When a cart reaches its charging station, a sprung shoe slides along the cart's side and bridges two small contacts, which tells the cart that it may connect its battery to the charger. Design that contact. It sits in a plastic bar 58 mm high, in a pocket 4 mm deep that will be cut to its outline with 0.2 mm of room all round. The next contact's centre is 130 mm along the bar. Two M6 screws, 36 mm apart along the bar, come from behind and reach 7.4 mm past the pocket's floor; a metal sleeve round each, 9.8 mm across, ends at that floor and carries the signal. The shoe arrives and leaves lengthwise, from either end, and must not catch or touch a screw. Two per cart: 80 a year.

Copper gives a low and steady contact resistance. The pad is laser-cut from 8 mm plate, then ramped, drilled and tapped.

The thickness follows from the screws: they reach 7.4 mm in, so 8 mm gives them nearly full thread and keeps their ends 0.6 mm below the face that the shoe touches. With 4 mm in the pocket, the pad stands 4 mm proud of the bar.

Both ends are ramped at 30°. Each ramp starts 3.5 mm above the pocket's floor, which is 0.5 mm below the bar's face, so the shoe meets a slope and never a step. A flat of about 49 mm remains between the ramps.

At 65 by 30 mm the pad leaves 14 mm of plastic above and below, and 65 mm to its neighbour. The corners are rounded to 6 mm, so a round cutter can make the pocket.

The part in FreeCAD (millimetres):

```python
"""Pilot pad."""

import math
import FreeCAD as App
import Part
from FreeCAD import Vector

SIDES = (-1, 1)
PAD_T = 8
PAD_R = 6
PAD_BEVEL = 4.5
PAD_SLOPE = 30
PILOT_L, PILOT_H, PILOT_HOLES = 65, 30, 36


def mirrored(half):
    """A whole outline from its right half."""
    return [*half, *[(-p[0], *p[1:]) for p in reversed(half)]]


def holes(shape, seats, d, depth, start=0):
    """Plain holes, from start to depth under each seat."""
    return shape.cut([Part.makeCylinder(d / 2, depth - start, s - Vector(0, 0, depth)) for s in seats])


length = PILOT_L
height = PILOT_H
span = PILOT_HOLES

end, run = length / 2, PAD_BEVEL / math.tan(math.radians(PAD_SLOPE))
pad = Part.makeBox(length, height, PAD_T, Vector(-end, -height / 2, 0))
pad = pad.makeFillet(PAD_R, [e for e in pad.Edges if e.BoundBox.ZLength > PAD_T / 2])

outline = mirrored([(end, 0), (end, PAD_T - PAD_BEVEL), (end - run, PAD_T)])
points = [Vector(x, -height, z) for x, z in outline]
profile = Part.Face(Part.makePolygon(points + points[:1]))
pad = pad.common(profile.extrude(Vector(0, 2 * height, 0))).removeSplitter()

pad = holes(pad, [Vector(s * span / 2, 0, PAD_T) for s in SIDES], 6, PAD_T)

result = pad
Part.show(result)
```
